In an RF matching network, a variable capacitor hangs under an aluminium deck that serves as earth. Its rotor terminal is at the bottom, 48 mm below the deck. This part brings that terminal's current back up to the deck.

Measured from the deck's underside, on the part's own axis:

- The deck is 3 mm thick and has a 4.5 mm hole on the axis.
- A flat copper strap from the capacitor arrives with its upper face 48 mm down. It is 12 mm wide and 1 mm thick, with a rounded end and a 4.5 mm hole on the axis.
- The capacitor's ceramic end is 12 mm from the axis.

The current is at most 14 × 445/(445 + 270) = 9 A at 13.56 MHz, as a second capacitor takes the rest. The part also holds up its end of the strap. It sits in a closed metal can, in dry air. 80 a year.

The job is a short, fat conductor between two parallel faces, so this is a piece of round brass bar, faced to 48 and tapped M4 at both ends. At that length the strap lies flat between the capacitor's terminal and the pillar, without a bend.

The diameter is 12, the strap's width, so the strap's rounded end is backed almost to its edge. It leaves 12 − 6 = 6 mm to the capacitor.

RF current keeps to the outer 0.035 mm of brass. Round a girth of 38 that gives 0.0019 × 48/38 = 2.4 milliohms, and 9² × 0.0024 = 0.2 W of heat. The brass can therefore stay unplated.

The threads are 9 deep. One screw comes down through the deck and one comes up through the strap, and each clamps its joint face to face. Both ends have a 0.5 chamfer. They are alike, so the pillar fits either way up.

The part in build123d (millimetres):

```python
"""Earth pillar. Earths the load capacitor's rotor to the deck. z = 0 is the strap's upper face, and z points up to the deck's underside at 48."""

from build123d import *

RIGHT = (1, 0, 0)
BACK = (0, 1, 0)
DOWN = (0, 0, -1)
UP = (0, 0, 1)
PITCH = {2: 0.4, 2.5: 0.45, 3: 0.5, 4: 0.7, 5: 0.8, 6: 1, 8: 1.25}  # ISO coarse threads
EDGE, CORE_PITCHES = 0.5, 3  # chamfer on turned ends; how much deeper a core hole is than its thread
BUSH_T = 8
CAP_H = 48
EARTH_PILLAR_D = 12
EARTH_PILLAR_THREAD = 9


def at(point, way=UP, across=None):
    return Plane(point, across or (BACK if way[0] else RIGHT), way).location


def within(origin, seats):
    """The seats in the coordinates of a piece that stands at origin."""
    return [origin.inverse() * seat for seat in seats]


HOME = Location()
PILLAR_ENDS, HANGER_ENDS = [[at((0, 0, 0), DOWN), Pos(0, 0, length)] for length in (CAP_H - BUSH_T, CAP_H)]  # of a shorter pillar, which is not made here, and of this one
HIGH = (Align.CENTER, Align.CENTER, Align.MAX)
CUT = Mode.SUBTRACT


def turned(*profile, mode=Mode.ADD, place=HOME):
    """Revolves a profile of (diameter, z) about z."""
    with BuildSketch(Plane(place * Plane.XZ.location)) as section:
        Polygon(*[(d / 2, z) for d, z in profile], align=None)
    revolve(section.sketch, place.z_axis, mode=mode)


def chamfered_bar(d, length):
    turned((0, 0), (d - 2 * EDGE, 0), (d, EDGE), (d, length - EDGE), (d - 2 * EDGE, length), (0, length))


def drill(seats, d, depth=12, origin=HOME):
    """Holes from the seats into a piece that stands at origin."""
    with Locations(*within(origin, seats)):
        Cylinder(d / 2, depth, align=HIGH, mode=CUT)


def tap(seats, d, depth, pitch=None):
    """Blind threads, with their deeper core holes."""
    pitch = pitch or PITCH[d]
    drill(seats, round(d - pitch, 1), depth + CORE_PITCHES * pitch)
    drill(seats, d, depth)


with BuildPart() as pillar:
    chamfered_bar(EARTH_PILLAR_D, CAP_H)
    tap(HANGER_ENDS, 4, EARTH_PILLAR_THREAD)

result = pillar.part
```
